When a dry vacuum pump handles wet gas, a quarter turn of a knob admits air to its scroll. This body carries the knob and a check valve. Datum: its seat on the scroll, on the port's axis.
- Port: M24×1.5, 13 mm deep; O-ring groove 26.8 to 31.6 mm in diameter.
- Cowl: leaves 9 mm above the seat.
- Knob: turns 90° on a central shoulder screw, M4×6. Its 2 mm air hole runs on a 6 mm radius and reaches 0° when open.
- Stop: a 3×10 mm pin at 180°, radius 6 mm, standing 4 mm into the knob's floor.
- Click: a 4×5 mm ball plunger at 55°, radius 7 mm.
- Knob seal: O-ring 2.5×1.5 mm round the air hole.
- Check valve: 4 mm rubber ball, light spring, M6 hollow screw 3 mm long; opens at 60 mbar.
- Water vapour and solvents; 3,000 a year.

All the small valve parts go into one plug, so the scroll needs only a threaded port. It is turned in stainless 304, which stands the vapour, and then drilled off centre from both ends.

The hexagon is 32 mm across flats, which covers the port's 31.6 mm O-ring groove, and 6 mm high, below the cowl. Its top is the knob's valve face. A 2 mm air hole opens there at 6 mm radius, in a recess 5.5 mm wide and 1.15 mm deep. The 1.5 mm O-ring in it is squeezed 23% by the knob.

Below, the same air path widens to 3 mm and then to 5 mm. The edge between them is the seat for the 4 mm ball, which lifts at 0.006 × 7.07 = 0.04 N. The wide bore is 12 mm deep, for ball, spring and hollow screw.

The holes for stop pin and plunger are 0.03 mm under size, so both are pressed in and need no thread.

CAD program (build123d, mm):

```python
"""Ballast body."""

from math import cos, radians, sin, tan
from build123d import *

def polar(r, angles):
    return [(r * cos(radians(a)), r * sin(radians(a))) for a in angles]


PITCHES = {3: 0.5, 4: 0.7, 5: 0.8, 6: 1, 8: 1.25, 24: 1.5, 58: 1.5}
PIN_PRESS = 0.03
AIR_D = 2
PORT_M = 24
PORT_L = 11
PORT_AF = 32
RELIEF_D = 22
RELIEF_L = 3
BALLAST_H = 6
AIR_R = 6
CHECK_DEPTH = 12
KNOB_GLAND = (5.5, 1.15)
BALL_SEAT_D = 3
STOP_PIN_D = 3
STOP_HOLE_L = 8
DETENT_R = 7
DETENT_ANGLE = 55
PLUNGER_D = 4
PLUNGER_L = 5
PLUNGER = polar(DETENT_R, [DETENT_ANGLE])[0]


def spin(outline, mode=Mode.ADD, plane=Plane.XZ, axis=Axis.Z, arc=360):
    """Revolves (r, z) about z."""
    with BuildSketch(plane) as section:
        Polygon(*outline, align=None)
    revolve(section.sketch, axis, arc, mode=mode)


def posts(plane, places, d, height, taper=0, mode=Mode.ADD):
    """Round bosses that rise from the plane."""
    with Locations(*[plane * Pos(*at) for at in places]):
        low = (Align.CENTER, Align.CENTER, Align.MIN)
        if taper:
            Cone(d / 2, d / 2 - height * tan(radians(taper)), height, align=low, mode=mode)
        else:
            Cylinder(d / 2, height, align=low, mode=mode)


def holes(plane, places, d, depth):
    """Holes sunk into the face that the plane lies on."""
    posts(plane.offset(-depth), places, d, depth, mode=Mode.SUBTRACT)


def tapped(plane, places, m, depth):
    holes(plane, places, m, depth)
    holes(plane, places, m - PITCHES[m], depth + 2 * PITCHES[m])


def top(z):
    return Plane.XY.offset(z)


def under(z):
    """A face that looks down; its y runs the other way."""
    return Plane((0, 0, z), (1, 0, 0), (0, 0, -1))


PORT_SHANK = [(PORT_M / 2 - 1, -PORT_L), (PORT_M / 2, 1 - PORT_L), (PORT_M / 2, -RELIEF_L), (RELIEF_D / 2, -RELIEF_L), (RELIEF_D / 2, 0)]


def hexagon(af, height):
    """A hexagon that bears on its whole underside, with its upper corners chamfered."""
    with BuildPart() as part:
        with BuildSketch():
            RegularPolygon(af / 2, 6, major_radius=False)
        extrude(amount=height)
        spin([(0, 0), (0.6 * af, 0), (0.6 * af, height - 0.06 * af), (0.48 * af, height), (0, height)], Mode.INTERSECT)
    return part.part


with BuildPart() as part:
    spin([(0, -PORT_L), *PORT_SHANK, (0, 0)])
    add(hexagon(PORT_AF, BALLAST_H))
    tapped(top(BALLAST_H), [(0, 0)], 4, 8)
    holes(top(BALLAST_H), [(-AIR_R, 0)], STOP_PIN_D - PIN_PRESS, STOP_HOLE_L)
    holes(top(BALLAST_H), [PLUNGER], PLUNGER_D - PIN_PRESS, PLUNGER_L + 1)
    holes(top(BALLAST_H), [(AIR_R, 0)], *KNOB_GLAND)
    holes(top(BALLAST_H), [(AIR_R, 0)], AIR_D, BALLAST_H + PORT_L)
    holes(under(-PORT_L), [(AIR_R, 0)], BALL_SEAT_D, CHECK_DEPTH + 1.5)
    holes(under(-PORT_L), [(AIR_R, 0)], 5, CHECK_DEPTH)
    holes(under(-PORT_L), [(AIR_R, 0)], 6, 5)

result = part.part
```
